This housing joins a robot's lower arm to its rolling forearm tube. Datum: tube axis, above the elbow. x rearward, y right, z up.

- Tube: two bearings, 125 outside and 13 wide, starting at x = -163 and x = 12. Tube, wrist and load weigh 20 kg, centred at x = -560.
- Elbow pivot at z = -120: a taper bearing each side, cup 47 across, inner face at y = ±61. The lower arm's head, 108 wide, swings 65° to 70° each way between them.
- Rod pin, 30 across, at x = 180, z = -120. It needs support on both sides of a 32 wide rod eye and takes 12.2 kN.
- Gear cartridge, 50 across, at y = z = 68. The gear's cover joins at x = 44.
- Motor, 72 square, pilot 50, at y = 129, z = -13, flange at x = -36, with its body in front of that and its shaft to the rear. A 9 mm belt joins it to the cartridge's shaft.

Every kilogram here loads the shoulder. 1,000 a year.

The housing holds shafts that run in two directions, and its mass hangs at the end of the lower arm. A356 keeps it light. Sand cores can form the barrel, the belt room and the gap between the cheeks, which a solid block or a weldment would need long machining to match.

The barrel is 134 mm outside and 116 mm inside. Its two bearings start 175 mm apart, so 20 kg far out in front loads the front one with only 196 x 578 / 175 = 650 N.

Below, two cheeks stand 112 mm apart and pass the lower arm's head with 2 mm on each side. They are 24 mm thick and run back as a forked tail to the rod's pin. With about 44 mm of bore under the pin, 12.2 kN presses with 9 MPa, which cast aluminium can take.

The motor lies beside the barrel, so the housing stays short behind the elbow. Its pilot has 1 mm of play all round so that it can slide and tighten the belt. Pulley and belt are changed through a window in front.

CAD program (build123d, mm):

```python
"""Elbow housing."""

import math
from typing import NamedTuple
from build123d import *

X, Y, Z = Vector(1, 0, 0), Vector(0, 1, 0), Vector(0, 0, 1)
LEFT, RIGHT = SIDES = (-1, 1)


class Gear(NamedTuple):
    module: float
    teeth: int
    shift: float = 0
    backlash: float = 0.01  # off each finished tooth; a mesh has that of both its gears

    @property
    def radius(self):
        return self.module * self.teeth / 2

    @property
    def tip(self):
        return round(self.module * (self.teeth + 2 + 2 * self.shift), 2)


class Holes(NamedTuple):
    """Like holes that open toward way. Steps are (kind, diameter, depth from the mouth); kinds: flat, fit (finely bored), groove, ring (an O-ring's groove in the face), sink, drill, ream, tap."""

    way: Vector
    spots: list
    steps: list
    through: bool = False
    above: float = 0  # metal that the first step clears above the mouth


def circle_of(count, diameter, start=0, centre=(0, 0)):
    return [polar(diameter / 2, start + 360 * k / count, centre) for k in range(count)]


def polar(radius, angle, centre=(0, 0)):
    return centre[0] + radius * math.cos(math.radians(angle)), centre[1] + radius * math.sin(math.radians(angle))


def oblong(length, width, corner, x=0, y=0):
    """An outline is a row of circles (x, y, radius), anticlockwise, joined by tangents. This one is a rounded rectangle."""
    return [(x + u * (length / 2 - corner), y + v * (width / 2 - corner), corner) for u, v in ((1, -1), (1, 1), (-1, 1), (-1, -1))]


def disc(diameter, x=0, y=0):
    return [(x, y, diameter / 2)]


def inset(outline, by):
    return [(x, y, r - by) for x, y, r in outline]


def on(plane, height, spots):
    return [plane.from_local_coords((x, y, height)) for x, y in spots]


def housing_bore(bearing):
    return bearing[1] - (0.02 if bearing[1] > 30 else 0.01)  # N7


def zero_mark(way, spot):
    """Two of these line up at an axis's zero, where its turn counter is set"""
    return Holes(way, [spot], [("drill", 2.5, 0.8)], False, 0.5)


def belt_centres(teeth):
    """Distance between the two pulleys for a belt of so many teeth."""
    small, large = (n * BELT_PITCH / (2 * math.pi) for n in PULLEY_TEETH)
    centres = teeth * BELT_PITCH / 3
    for _ in range(30):
        lean = math.asin((large - small) / centres)
        centres = (teeth * BELT_PITCH - math.pi * (small + large) - 2 * lean * (large - small)) / (2 * math.cos(lean))
    return centres


SIDE = Plane.XZ
END = Plane.YZ
ELBOW_OFFSET = 120
CRANK_RADIUS = 180
DRAFT = 1.5
POCKET_DRAFT = 2
LEAD_IN = 0.5
DRILL_POINT = 140
PITCH = {3: 0.5, 4: 0.7, 5: 0.8, 6: 1, 8: 1.25, 10: 1.5, 12: 1.5, 16: 1.5}  # M12 and M16 are fine threads
RING_GROOVE = 2.5
KEY_HOLE = 10
WRIST_MOTOR = (72, 150, 8, 50, 80, 5, 30)
WRIST_MOTOR_BOLTS = circle_of(4, WRIST_MOTOR[4], 45)


def moved(spots, x, y=0):
    return [(u + x, v + y) for u, v in spots]


SUPPORT_BEARING = (100, 125, 13)
ELBOW_BEARING = (25, 47, 15, 11.5)
ELBOW_CUP = 61
ELBOW_INNER_SEAL = (25, 35, 4)
CHEEK_Y, EAR_FACE = (56, 80), 92
BELT_PITCH = 3
PULLEY_TEETH = (15, 48)
ROLL_BELT = 100
ROLL_BACKLASH = 0.03  # this mesh has fixed centres and is not set at assembly
ROLL_PINION_GEAR, ROLL_GEAR, ROLL_PINION_ANGLE = Gear(0.8, 12, 0.3, ROLL_BACKLASH), Gear(0.8, 228, -0.3, ROLL_BACKLASH), 45
ROLL_PINION_AT = polar(ROLL_PINION_GEAR.radius + ROLL_GEAR.radius, ROLL_PINION_ANGLE)
ROLL_BELT_ANGLE, BELT_WINDOW, ROLL_KEY_WAY = -53, (47, 7), Vector(0, *polar(1, ROLL_PINION_ANGLE))
ROLL_MOTOR_AT, ROLL_MOTOR_X, ROLL_PAD_Y = polar(belt_centres(ROLL_BELT), ROLL_BELT_ANGLE, ROLL_PINION_AT), -36, 84
BARREL, BARREL_ROOM, COLLAR, COLLAR_X, ROLL_CASE_X, ROLL_SEAM, ROLL_COVER_FACE = 134, 116, 141, (-170, -148), -10, 44, 76
ROLL_CASE = [(0, 0, 112), (*ROLL_PINION_AT, 34)]
BELT_CASE, BELT_CASE_X = [(0, 0, 64), *oblong(80, 80, 14, *ROLL_MOTOR_AT)[:2], (*ROLL_PINION_AT, 33), (0, 76, 27)], (-41, 4)
BELT_CASE_STEP, BELT_CASE_SEAM, BARREL_BOSS, BARREL_BOSS_FACE = 1.5, -26.5, disc(24, -18, 38), 72
BELT_ROOM, BELT_ROOM_X = [(*ROLL_MOTOR_AT, 27), (*ROLL_PINION_AT, 26.5)], (-28, -8)
ROLL_POCKETS, ROLL_POCKET_RADII = [(78, 226, 0), (-46, 12, 6)], (75, 97)  # from and to in degrees, floor
CHEEK = {side: [(front, -40, 16), (0, -ELBOW_OFFSET, 58), (14, -40, 22)] for side, front in ((LEFT, -108), (RIGHT, -44))}
TAIL = [(10, -138, 32), (128, -142, 36), (CRANK_RADIUS, -ELBOW_OFFSET, 23)]
EAR, ELBOW_ROOM = 100, 76
TUBE_BEARING = SUPPORT_BEARING
ROLL_SCREWS = [polar(104.5, angle) for angle in (20, 70, 110, 150, 190, 227, 313, 345)]
HOSE_CLIP_AT, HARNESS_CLIP_AT = (14, -114, -24), (148, CHEEK_Y[1], -117)
BRACKET_Y, BRACKET_SCREWS = ROLL_MOTOR_AT[0] + 40, [(-18, -29), (-18, 3)]
ELBOW_HOUSING_HOLES = {
    "front bearing": Holes(-X, [(COLLAR_X[0], 0, 0)], [("fit", housing_bore(TUBE_BEARING), 20)]),
    "rear bearing": Holes(X, [(ROLL_SEAM, 0, 0)], [("flat", 134, 19), ("fit", housing_bore(TUBE_BEARING), 32)]),
    "cartridge": Holes(X, on(END, ROLL_SEAM, [ROLL_PINION_AT]), [("flat", 54, 4), ("fit", 50, ROLL_SEAM - BELT_ROOM_X[1])], True),
    "cover": Holes(X, on(END, ROLL_SEAM, ROLL_SCREWS), [("tap", 5, 14)]),
    "motor": Holes(-X, on(END, ROLL_MOTOR_X, [ROLL_MOTOR_AT]), [("flat", WRIST_MOTOR[3] + 2, 8)], True),  # on its M4 screws the motor slides 0.75 either way, to tighten its belt
    "motor bolts": Holes(-X, on(END, ROLL_MOTOR_X, moved(WRIST_MOTOR_BOLTS, *ROLL_MOTOR_AT)), [("tap", 4, 11)]),
    **{f"ear {side}": Holes(Y * side, [(0, side * EAR_FACE, -ELBOW_OFFSET)], [("fit", housing_bore(ELBOW_BEARING), EAR_FACE - ELBOW_CUP), ("fit", ELBOW_INNER_SEAL[1], EAR_FACE - CHEEK_Y[0])], True) for side in SIDES},
    "tail": Holes(-Y, [(CRANK_RADIUS, -CHEEK_Y[1], -ELBOW_OFFSET)], [("fit", 30, CHEEK_Y[1] - CHEEK_Y[0])], True),
    "tail sleeve": Holes(Y, [(CRANK_RADIUS, CHEEK_Y[1], -ELBOW_OFFSET)], [("fit", 30, CHEEK_Y[1] - CHEEK_Y[0])], True),
    "hose clip": Holes(-Y, [HOSE_CLIP_AT], [("tap", 6, 10)]),
    "harness clip": Holes(Y, [HARNESS_CLIP_AT], [("tap", 6, 12)]),
    "bracket": Holes(Y, on(SIDE, -BRACKET_Y, BRACKET_SCREWS), [("tap", 5, 9)]),
    "belt window": Holes(X, on(END, BELT_ROOM_X[0], [ROLL_PINION_AT]), [("flat", BELT_WINDOW[0], BELT_ROOM_X[0] - BELT_CASE_X[0])], True),  # with the motor off, pulley and belt are changed through these two
    "key hole": Holes(ROLL_KEY_WAY, [Vector(BELT_ROOM_X[1] - KEY_HOLE / 2 - 0.3, *ROLL_PINION_AT) + ROLL_KEY_WAY * 33.2], [("drill", KEY_HOLE, 9)], True, 0.5),
    "zero 3": zero_mark(-Z, (0, 62, -ELBOW_OFFSET - 57.2)),
    "zero 4": zero_mark(Z, (COLLAR_X[0] + 4, 0, COLLAR / 2)),
    "equipment": Holes(Z, [(x, 0, BARREL / 2) for x in (-125, -70)], [("tap", 8, 10)], True),
}


def tangent_normals(outline):
    """The way that the tangent from each circle to the next faces, in degrees."""
    return [math.degrees(math.atan2(b[1] - a[1], b[0] - a[0]) - math.acos((a[2] - b[2]) / math.dist(a[:2], b[:2]))) for a, b in zip(outline, outline[1:] + outline[:1])]


def hull(outline):
    """The face inside an outline of circles."""
    if len(outline) == 1:
        x, y, r = outline[0]
        return Face(Wire(Edge.make_circle(r, Plane((x, y, 0)))))
    normals, edges = tangent_normals(outline), []
    for a, b, before, after in zip(outline, outline[1:] + outline[:1], normals[-1:] + normals, normals):
        edges.append(Edge.make_three_point_arc(*(polar(a[2], angle, a) for angle in (before, before + (after - before) % 360 / 2, after))))
        edges.append(Edge.make_line(polar(a[2], after, a), polar(b[2], after, b)))
    return Face(Wire(edges))


def lump(outline, plane, start, end, draft=DRAFT, edge=0, heel=0):
    """An outline extruded from start to end along the plane's normal, narrowing by its draft; edge rounds the end, heel the start."""
    with BuildPart(mode=Mode.PRIVATE) as block:
        extrude(hull(outline), amount=abs(end - start), taper=draft)
        for radius, which in ((edge, -1), (heel, 0)):
            if radius:
                fillet(block.faces().sort_by(Axis.Z)[which].edges(), radius)
    solid = block.part.solid()
    return plane.offset(start) * (solid if end > start else solid.mirror(Plane.XY))


def pad(outline, plane, start, end, draft=DRAFT, edge=0, heel=0):
    add(lump(outline, plane, start, end, draft, edge, heel))


def pocket(outline, plane, start, end, draft=POCKET_DRAFT, edge=0):
    add(lump(outline, plane, start, end, draft, edge), mode=Mode.SUBTRACT)


def spun(points):
    return Solid.revolve(Face(Wire.make_polygon([(r, 0, z) for r, z in points])), 360, Axis.Z)


def pilot_hole(kind, diameter, depth):
    """Diameter and depth of the drill that goes before a blind tap or reamer."""
    return {"tap": (diameter - PITCH.get(diameter, 0), depth + 3 * PITCH.get(diameter, 0)), "ream": (diameter - 0.2, depth + 1)}.get(kind, (diameter, depth))


def hole_tool(holes):
    """The room that one hole takes, with its mouth at the origin."""
    kind, diameter, depth = holes.steps[0]
    if kind == "ring":
        return spun([(diameter / 2 + r, z) for r, z in ((0, 1), (RING_GROOVE, 1), (RING_GROOVE, -depth), (0, -depth))])
    points, top, before = [(0, holes.above + 0.01)], holes.above + 0.01, ""
    for (kind, diameter, depth), following in zip(holes.steps, [*holes.steps[1:], None]):
        r = diameter / 2
        if kind == "sink":
            depth = r - following[1] / 2
            points += [(r + top, top), (r - depth, -depth)]
        elif kind in ("fit", "ream") and before != "groove":
            points += [(r + LEAD_IN, top), (r, top - LEAD_IN), (r, -depth)]
        else:
            points += [(r, top), (r, -depth)]
        top, before = -depth, kind
    if holes.through:
        points[-1:] = [(r, top - 0.01), (0, top - 0.01)]
    elif kind in ("drill", "ream", "tap"):
        size, reach = pilot_hole(kind, diameter, depth)
        points += [(size / 2, top), (size / 2, -reach), (0, -reach - size / 2 / math.tan(math.radians(DRILL_POINT / 2)))]
    else:
        points.append((0, top))
    return spun(dict.fromkeys(points))


def machine(table):
    for holes in table.values():
        tool = hole_tool(holes)
        with Locations(*[Plane(spot, z_dir=holes.way) for spot in holes.spots]):
            add(tool, mode=Mode.SUBTRACT)


def cut_box(xs, ys, zs):
    with Locations(tuple(sum(span) / 2 for span in (xs, ys, zs))):
        Box(*(abs(b - a) for a, b in (xs, ys, zs)), mode=Mode.SUBTRACT)


def parted(outline, span, edge, heel):
    """A case along x whose end faces fall away from the plane y = 0."""
    with BuildPart(mode=Mode.PRIVATE) as case:
        pad(outline, END, span[1], span[0], 0, edge, heel)
        for side in SIDES:
            split(bisect_by=Plane((span[0] + 0.1, 0, 0), z_dir=X.rotate(Axis.Z, -side * 1.1)))
            if heel:
                split(bisect_by=Plane((span[1] - 0.1, 0, 0), z_dir=-X.rotate(Axis.Z, side * 1.1)))
    return case.part


def elbow_housing_rooms():
    with BuildPart(mode=Mode.PRIVATE) as rooms:
        pad(disc(BARREL_ROOM), END, COLLAR_X[0] - 10, ROLL_SEAM + 10, 0)
        pad(BELT_ROOM, END, *BELT_ROOM_X, 0)
        middle, width = sum(ROLL_POCKET_RADII) / 2, ROLL_POCKET_RADII[1] - ROLL_POCKET_RADII[0]
        for start, end, floor in ROLL_POCKETS:
            with BuildSketch(END.offset(floor)):
                SlotArc(Edge.make_circle(middle, start_angle=start, end_angle=end), width)
            extrude(amount=ROLL_SEAM + 10 - floor, dir=X)
    return rooms.part


def elbow_housing_casting(stock=0):
    with BuildPart() as housing:
        add(parted(ROLL_CASE, (ROLL_CASE_X, ROLL_SEAM + stock), 12, 0))
        pad(disc(BARREL), END, 0, COLLAR_X[1] - 6, 0)
        add(Solid.make_cone(COLLAR / 2, BARREL / 2 - 1, 10, END.offset(COLLAR_X[1])))
        pad(disc(COLLAR), END, COLLAR_X[1], COLLAR_X[0] - stock, 0)
        add(parted(BELT_CASE, (BELT_CASE_SEAM, BELT_CASE_X[1]), 0, 8))
        add(parted(inset(BELT_CASE, BELT_CASE_STEP), (BELT_CASE_X[0], ROLL_CASE_X), 6, 0))
        pad(BARREL_BOSS, SIDE, BARREL / 4, BARREL_BOSS_FACE, 3, 4)
        pad(oblong(34, 44, 8, HOSE_CLIP_AT[0], HOSE_CLIP_AT[2] + 8), SIDE, 100, -HOSE_CLIP_AT[1], 5)
        for side in SIDES:
            pad(CHEEK[-side], SIDE, side * 30, side * CHEEK_Y[1], edge=8)
            pad(TAIL, SIDE, side * CHEEK_Y[0], side * CHEEK_Y[1], edge=6)
            pad(disc(EAR, 0, -ELBOW_OFFSET), SIDE, side * (CHEEK_Y[1] - 6), side * (EAR_FACE + stock), 15)
        with BuildPart(mode=Mode.SUBTRACT):  # the lower arm swings between the cheeks
            pad([(-150, -200, 10), (90, -200, 10), (90, -45, 10), (-150, -45, 10)], SIDE, -CHEEK_Y[0], CHEEK_Y[0], 0, 6, 6)
            pocket(disc(BARREL + 1), END, -170, 0, 0)
            pocket(disc(COLLAR + 1), END, -170, COLLAR_X[1] + 10, 0)
            pocket(inset(ROLL_CASE, -0.5), END, ROLL_CASE_X, ROLL_SEAM + stock, 0)
            pad(disc(ELBOW_ROOM, 0, -ELBOW_OFFSET), SIDE, -CHEEK_Y[0], CHEEK_Y[0], 0)
        pocket(inset(ROLL_CASE, -1.5), END, ROLL_SEAM + stock, ROLL_COVER_FACE, 0)
        pocket(inset(ROLL_CASE, -3), END, ROLL_SEAM + 4, CRANK_RADIUS + 30, 0)
        add(elbow_housing_rooms(), mode=Mode.SUBTRACT)
    return housing.part


with BuildPart() as housing:
    add(elbow_housing_casting())
    cut_box((ROLL_MOTOR_X - 10, ROLL_MOTOR_X), (ROLL_PAD_Y, 200), (-62, 120))
    machine(ELBOW_HOUSING_HOLES)

result = housing.part
```
